Both wings of a clockwork bird rest on this part, which pushes them up and lets them fall. Datum: x forward, y from the middle plane, z up from the floor.

- Carried by a rocking lever, on an edge 0.5 mm thick at x −1.2, z 37.5. A tongue of 2.6 × 0.5 mm stands up from it and is staked over.
- The lever raises it by about 3.3 mm, twice a second.
- It leaves the body through a window in each flank, about 16 mm from the middle: x −3.4 to 0.4, z 39.2 to 43.8.
- The shut wings' inner faces are at y ±19.5, z 40.7, and it should just reach them. They lean inward there, about 32° from upright.
- If someone holds a wing shut, the lever still makes its full stroke. The wing must then feel no more than 1 N, and nothing may stay bent.
- No edge that scratches paint. 20,000 a year.

A held wing must not stop the lever, so the part itself has to give way. I make it one leaf of 0.15 mm spring steel, stamped and bent, with an arm to each side.

**Stiffness.** Each arm is 2.4 mm wide and about 17 mm long: 3 × 206,000 × 0.000675/17³ = 0.085 N/mm. Over 3.3 mm that is 0.28 N upward. But the wing's inner face leans only 32° from upright and takes the push square to itself: 0.28/sin 32° ≈ 0.5 N. If the tip rubs on the paint with a friction of 0.2, it is 0.28/(sin 32° − 0.2 × cos 32°) ≈ 0.8 N, still within the 1 N allowed. Strip of 0.2 mm would be 2.4 times as stiff and press with about 1.2 N even without friction, 0.2 N too much. The thinner leaf still lifts a wing of under 2 g. The stress is highest beside the slot in the base, where 1.8 mm of width is left: 0.28 × 17/0.0068 ≈ 700 MPa, which hardened strip takes without setting.

**Shape.** The base is flat and 5 mm long, with a slot of 2.68 × 0.58 mm for the tongue. From there the arms rise at 10°. This brings them through the lower part of the windows at rest, leaves room above for the stroke, and ends them just under the wings.

**Surface.** The ends are rounded to almost half the width, and the piece is polished and blackened, so it slides on the painted wings.

The part in CadQuery (millimetres):

```python
"""Wing lifter. The axes are the bird's; the origin is the middle of the base's underside, at x -1.2, y 0, z 37.5 in the bird."""

import math
import cadquery as cq

WING_TIN = 0.25
PIVOT_PLAY = 0.08  # of the lever's tongue in its slot, before it is staked
SEAT = 0.02  # between faces that lie on each other
WING_PLANE = 10.3
WING = [
    (-29.4, 31.0, -29.4, 27.2, 5.4, 0), (-24.5, 34.0, -24.5, 24.4, 7.3, 0), (-18, 39.3, -18, 21.9, 8.4, 0), (-10, 44.3, -10, 20.8, 10.5, 0),
    (-2, 46.1, -2, 20.7, 11.5, 0), (5, 46.5, 5, 21.8, 10.9, 0), (11, 45.6, 11, 24.2, 9.0, 0), (16, 43.1, 16, 27.5, 5.8, 0),
]
STIRRUP_SHEET = 0.5
TONGUE = 2.6
LIFTER, LIFTER_WIDTH, LIFTER_SEAT, LIFTER_BEND, LIFTER_RISE, LIFTER_X, LIFTER_Z = 0.15, 2.4, 5, 1, 10, -1.2, 37.5  # 0.2 thick, it would press a held wing with over 1 N


def fair(rows):
    """The row at any place u between the given rows, on a natural cubic spline."""
    bends = [[0.0] * len(rows[0]) for _ in rows]
    for _ in range(30):
        for k in range(1, len(rows) - 1):
            bends[k] = [(6 * (a - 2 * b + c) - p - q) / 4 for a, b, c, p, q in zip(*rows[k - 1:k + 2], bends[k - 1], bends[k + 1])]

    def row(u):
        k = min(max(int(u), 0), len(rows) - 2)
        t, s = u - k, 1 - u + k
        return [s * a + t * b + ((s**3 - s) * p + (t**3 - t) * q) / 6 for a, b, p, q in zip(rows[k], rows[k + 1], bends[k], bends[k + 1])]

    return row


def skin(row, u, v, depth=0.0):
    """The point at angle v round oval u (0 at the wing's upper edge, over -Y to its lower edge), at a depth under the surface."""
    x0, z0, x1, z1, half, square = row(u)
    along = (1 + math.cos(v) * (1 + square * math.sin(v) ** 2)) / 2
    point = cq.Vector(x1 + (x0 - x1) * along, -half * math.sin(v) * (1 + square * math.cos(v) ** 2), z1 + (z0 - z1) * along)
    return point - normal(row, u, v) * depth if depth else point


def normal(row, u, v, step=1e-3):
    return (skin(row, u, v + step) - skin(row, u, v - step)).cross(skin(row, u + step, v) - skin(row, u - step, v)).normalized()


def flank(rows, x, z, depth=0.0):
    """The point on the -Y side over x, z at a depth under the surface, and the outward normal there."""
    row = fair(rows)
    u, v = min(((k / 4, j * math.pi / 12) for k in range(4 * len(rows) - 3) for j in range(1, 12)), key=lambda at: math.dist((x, z), skin(row, *at).toTuple()[::2]))
    for _ in range(6):
        p = skin(row, u, v, depth)
        a, b = (skin(row, u + 1e-4, v, depth) - p) * 1e4, (skin(row, u, v + 1e-4, depth) - p) * 1e4
        area = a.x * b.z - a.z * b.x
        u, v = u + ((x - p.x) * b.z - (z - p.z) * b.x) / area, v + (a.x * (z - p.z) - a.z * (x - p.x)) / area
    return skin(row, u, v, depth), normal(row, u, v)


def lifter_sheet():
    """Y across the bird. Both leaves rise to the insides of the shut wings."""
    slope, length = math.radians(LIFTER_RISE), 17
    for _ in range(4):
        height = LIFTER_Z + LIFTER + LIFTER_BEND * (1 - math.cos(slope)) + length * math.sin(slope)
        reach = WING_PLANE - flank(WING, LIFTER_X, height, WING_TIN)[0].y - 2 * SEAT
        length = (reach - LIFTER_SEAT / 2 - LIFTER_BEND * math.sin(slope)) / math.cos(slope)
    y, outer = LIFTER_SEAT / 2, LIFTER_BEND + LIFTER
    slot = cq.Workplane("XY").rect(STIRRUP_SHEET + PIVOT_PLAY, TONGUE + PIVOT_PLAY).extrude(LIFTER)
    return (
        cq.Workplane("YZ")
        .lineTo(y, 0)
        .tangentArcPoint((outer * math.sin(slope), outer * (1 - math.cos(slope))))
        .polarLine(length, LIFTER_RISE)
        .polarLine(LIFTER, LIFTER_RISE + 90)
        .polarLine(length, LIFTER_RISE + 180)
        .tangentArcPoint((y, LIFTER), relative=False)
        .lineTo(0, LIFTER)
        .close()
        .extrude(LIFTER_WIDTH / 2, both=True)
        .faces(">Y").edges("not |X").fillet(LIFTER_WIDTH / 2 - 0.1)
        .mirror("XZ", union=True)
        .cut(slot)
    )


result = lifter_sheet()
```
